A handwheel screw trims the angle of our windscreen gripper. The block you design holds the screw's plain end and swivels in a fork as the angle changes.

Datum: the point where the screw's axis crosses the swivel axis at right angles.

- **Screw:** it runs in two bronze bushes, 22 mm outside and 9 mm long, with flanges 2 mm thick. Its thrust faces are 40.2 mm apart, and we want 0.2 mm of end play.
- **Swivel:** 12 mm pins enter from both sides in bronze bushes, 14 mm outside and 10 mm long. The fork's plates are 108 mm apart. Rings 26 mm across run between plates and block.

The screw pushes with up to 1.2 kN. The screw's bushes need grease now and then. Forty a year.

End play settles the length: 40.2 less two 2 mm flanges less 0.2 gives 36 mm. The two bushes take 9 mm at each end and leave 18 mm free in the middle, so the 14 mm swivel bore crosses there without cutting them.

The block is 51 mm square. From its side to the screw's bore is 14.5 mm, enough for a 10 mm swivel bush. Chamfers of 11 mm along the corners leave 29 mm flats, on which the 26 mm rings bear fully.

Both bores go right through and are reamed, so the bushes in each pair line up. The space in the middle holds grease, fed through an 8 mm threaded hole that a set screw closes.

Each swivel bush sees 0.6 kN / (12 × 10 mm²) = 5 MPa, so mild steel will do. Two crossing bores in a square block mean milling; zinc plating keeps off rust.

The model, in CadQuery:

```python
"""Bearing block."""

import cadquery as cq

LEAD_IN = 0.5  # chamfer at both mouths of the screw's bore
BLOCK_W = 51
BLOCK_L, BLOCK_BEVEL = 36, 11
TRUNNION_BUSH = (12, 14, 10)
SCREW_BUSH = 22

block = (
    cq.Workplane("XY")
    .box(BLOCK_W, BLOCK_W, BLOCK_L)
    .edges("|Z")
    .chamfer(BLOCK_BEVEL)
    .faces(">Z")
    .workplane()
    .hole(SCREW_BUSH)
    .edges("%CIRCLE")
    .chamfer(LEAD_IN)
)
trunnion_bore = cq.Workplane("YZ").circle(TRUNNION_BUSH[1] / 2).extrude(BLOCK_W, both=True)
side_hole = cq.Workplane("XZ").circle(4).extrude(-BLOCK_W)

result = block.cut(trunnion_bore).cut(side_hole)
```
